Under the heated well of a bench heater lies a steel case floor that should stay cool. Design the insulation between them. Positions are from the well's middle, x across and y to the rear.

- The heating element above reaches 180 °C. The lowest screw heads under it are 8.4 mm above the floor.
- The well's weight goes to the floor through four ceramic spacers, 9 mm across, at (±64, ±82). They stand loose until the well has been slid over them and screwed down.
- Four insulating boards, 5 mm thick, stand on this part round the well. Each has two tenons, 5 mm long. The side boards are centred on x = ±79.8, with tenons 30 mm wide at y = ±50. The end boards are centred on y = ±101, with tenons 10 mm wide at x = ±76.
- Nuts and cable mounts leave free floor from x = −97 to 97 and y = −125 to 112.
- We build 1,500 heaters a year, with one of these in each.

The element just above it reaches 180 °C, so the pad is mineral. Ceramic fibre board stands that heat and is cut flat, with every feature going straight through.

- **Thickness:** 5 mm takes the tenons at full length, so the boards rest on their edges. It leaves 3.4 mm of air under the screw heads.
- **Outline:** 178 × 220 mm covers the floor under the well and runs on past the standing boards. At least 6.2 mm of board remains outside each mortise, so all eight are closed slots and hold the boards both ways.
- **Mortises:** 5.5 mm wide for 5 mm board, and 1 mm longer than the tenons, so soft board goes in without crushing.
- **Spacer holes:** 9.5 mm across. The spacers stand on steel, so the pad carries none of the well's weight. With 0.25 mm of play all round, the holes also keep the loose spacers at their pitch while the well slides over them.

The model, in FreeCAD:

```python
"""Floor insulation."""

import FreeCAD as App
import Part
from FreeCAD import Vector

BAY_W = 149.5
BAY_L = 192
WALL_T = 1.21
OVERHANG = 1
PAN_W, PAN_L = BAY_W + 2 * OVERHANG, BAY_L + 2 * OVERHANG
WALL_X, WALL_Y = PAN_W / 2 + WALL_T, PAN_L / 2 + WALL_T
SPACERS = [(x, y) for y in (-82, 82) for x in (-64, 64)]
SPACER_D = 9
PAD_W, PAD_L, BOARD_T, BOARD_PLAY, MORTISE_PLAY = 178, 220, 5, 0.3, 0.5
SIDE_TENON = (50, 30)
END_TENON = (76, 10)
BOARD_X, BOARD_Y = WALL_X + BOARD_PLAY, WALL_Y + BOARD_PLAY


def cutter(x, y, width, length):
    """Box centred on (x, y) that passes right through the pad."""
    return Part.makeBox(width, length, BOARD_T + 2, Vector(x - width / 2, y - length / 2, -1))


pad = Part.makeBox(PAD_W, PAD_L, BOARD_T, Vector(-PAD_W / 2, -PAD_L / 2, 0))
cuts = [Part.makeCylinder(SPACER_D / 2 + 0.25, BOARD_T + 2, Vector(x, y, -1)) for x, y in SPACERS]
for sx in (-1, 1):
    for sy in (-1, 1):  # mortises for the boards
        cuts.append(cutter(sx * (BOARD_X + BOARD_T / 2), sy * SIDE_TENON[0],
                           BOARD_T + MORTISE_PLAY, SIDE_TENON[1] + 1))
        cuts.append(cutter(sx * END_TENON[0], sy * (BOARD_Y + BOARD_T / 2),
                           END_TENON[1] + 1, BOARD_T + MORTISE_PLAY))

result = pad.cut(cuts)
Part.show(result)
```
